- Protects the circuit board on the end of an encoder from fingers and loose wires while a motor is assembled and serviced.
- Datum: the board's outer face and centre. The board is 50 mm round.
- Four M2.5 screws, 16 mm long, pass cover and board (1.6 mm) into the encoder body. They sit 21.75 mm from the centre at 35°, 145°, 215° and 325°, and need at least 6 mm of thread.
- An M4 socket screw with a 7 mm head goes in through the centre after the cover is on.
- A cable plug, 18.75 wide and 4.4 high with its latch, enters at the edge at 270°, its socket's mouth 21.5 mm from the centre. It must be unlatched by finger with the cover in place.
- Room: 13.7 mm above the board, screw heads included; 60 mm across, inside a loop of wires.
- Up to 100 °C; 4,000 a year.

The cover insulates and must stay stiff near 100 °C, so it is moulded in PBT with 30 % glass. Walls are 1.5 mm, drafted 1°, and the cup leaves the tool in a straight pull.

Its height follows from the screws: 16 − 1.6 − 8 leaves 6.4 mm in the encoder body. Inside, 6.5 mm remains above the board, which clears the 4.4 mm plug.

Four hollow posts, 5.4 mm across at the board, carry the screw load straight down, so tightening doesn't bend the roof.

A 9 mm hole in the roof passes the M4 screw and its key. At the plug, wall and roof are both cut away over 22.5 mm. That is wider than the plug and open above, so a finger reaches the latch. The mould's core closes this window without a slide.

The model, in build123d:

```python
"""Encoder cover."""

import math
from build123d import *

CORE_DRAFT = 3
CLEAR = {2.5: 2.9, 3: 3.4, 4: 4.5, 5: 5.5, 6: 6.6}
ENCODER_D = 50
RIM_R = 21.75
RIM_ANGLES = (35, 145, 215, 325)
BOARD_HOLE = 9
COVER_H, COVER_WALL, COVER_WINDOW = 8, 1.5, 22.5
SOCKET_Y = -21.5


def polar(r, angle):
    return r * math.cos(math.radians(angle)), r * math.sin(math.radians(angle))


def circle_of(r, angles):
    return [polar(r, a) for a in angles]


def slope(angle):
    return math.tan(math.radians(angle))


def outline(points, plane=Plane.XY):
    """A closed outline with its corner radii."""
    with BuildSketch(plane) as flat:
        Polygon(*[p[:2] for p in points], align=None)
        for radius in {p[2] for p in points if len(p) > 2}:
            corners = [Vector(p[:2]) for p in points if p[2:] == (radius,)]
            fillet([v for v in flat.vertices() if any((Vector(v) - c).length < 1e-4 for c in corners)], radius)
    return flat.sketch


def section(points):
    """The half section of a round piece."""
    return outline(points, Plane.XZ)


def post(d, z0, z1, angle):
    """A round boss or core pin that is d across at z1, its tip, and widens toward z0."""
    with BuildPart() as body:
        revolve(section([(0, z0), (d / 2 + abs(z1 - z0) * slope(angle), z0), (d / 2, z1), (0, z1)]), Axis.Z)
    return body.part


RIM_HOLES = circle_of(RIM_R, RIM_ANGLES)


def cover_window():
    """Wall and roof are cut away round the plug, so that a finger reaches its latch."""
    with BuildPart() as window:
        with BuildSketch():
            with Locations((0, SOCKET_Y + 3)):
                Rectangle(COVER_WINDOW, ENCODER_D / 4, align=(Align.CENTER, Align.MAX))
        extrude(amount=COVER_H, taper=CORE_DRAFT)
    return window.part


r, roof = ENCODER_D / 2, COVER_H - COVER_WALL
with BuildPart() as cover:
    revolve(section([(r, 0), (r - COVER_H * slope(1), COVER_H, 0.5), (BOARD_HOLE / 2, COVER_H), (BOARD_HOLE / 2, roof), (r - COVER_WALL - roof * slope(1), roof, 0.5), (r - COVER_WALL, 0)]), Axis.Z)
    with Locations(*RIM_HOLES):
        add(post(5.4, roof + 0.5, 0, 1))
        Hole(CLEAR[2.5] / 2)
    add(cover_window(), mode=Mode.SUBTRACT)

result = cover.part
```
